A small fan blows air out of a mortar-levelling robot's electrics box through a washable filter mat, 98 × 30 mm, and this outer cover must hold the mat in and come off by hand, without tools, for cleaning. It lies on a 110 × 60 mm frame; from the frame's centre, four 6 mm magnets sit at ±35, ±23 mm, and two 4 mm pins stand 2 mm proud at 0, ±23 mm. The fan's opening is 44 mm across, wet mortar splashes the outside, and 200 covers are needed a year.

The magnets do the holding, so the sheet must be magnetic, and it must not rust in wet mortar. Stainless 430 is both; 304 would hardly hold.

The plate matches the frame at 110 × 60 mm. At 2 mm thick it finishes flush with the pins. They pass through 4.5 mm holes and take any sideways knock, so the magnets only have to pull.

Six upright slots, 28 × 9 mm at 16 mm pitch, let the air through. Together they open about 1,400 mm², close to the 1,520 mm² of the fan's opening. They are shorter than the mat's 30 mm, so its edges stay trapped behind metal, and they leave solid plate over all four magnets.

It is one flat laser-cut piece with no bends. The laser leaves its edges sharp, and bare fingers pull at the slots and the rim, so every edge, the slots' and the pin holes' too, is broken by 0.3 mm on both faces. At the faces the slots are then 28.6 mm long, still less than the mat's 30 mm.

The part in CadQuery (millimetres):

```python
"""Vent grille."""

import cadquery as cq

SIDES = (-1, 1)
EDGE_BREAK = 0.3  # on the cut edges that a hand meets
DOWEL_D = 4
VENT = (110, 60)
VENT_GRID, GRILLE_T, GRILLE_SLOT, GRILLE_PITCH = (96, 46), 2, (28, 9), 16
MAGNET_GRID = (70, VENT_GRID[1])
METRIC = {3: (0.5, 3.4, 5.5, 6, 5.7, 2.5), 4: (0.7, 4.5, 7, 8, 7.6, 3), 5: (0.8, 5.5, 8.5, 10, 9.5, 4), 6: (1, 6.6, 10, 11, 10.5, 5), 8: (1.25, 9, 13, 15, 14, 6)}
VENT_DOWELS = [(0, s * MAGNET_GRID[1] / 2) for s in SIDES]


grille = (
    cq.Workplane("XY")
    .rect(*VENT)
    .extrude(GRILLE_T)
    .edges("|Z")
    .fillet(1)
    .faces(">Z")
    .workplane(origin=(0, 0, GRILLE_T))
    .rarray(GRILLE_PITCH, 1, 6, 1)
    .slot2D(*GRILLE_SLOT, angle=90)
    .cutThruAll()
    .pushPoints(VENT_DOWELS)
    .hole(METRIC[DOWEL_D][1])
    .faces("<Z or >Z")
    .edges()
    .chamfer(EDGE_BREAK)  # rim, slots and holes, on both faces
)

result = grille
```
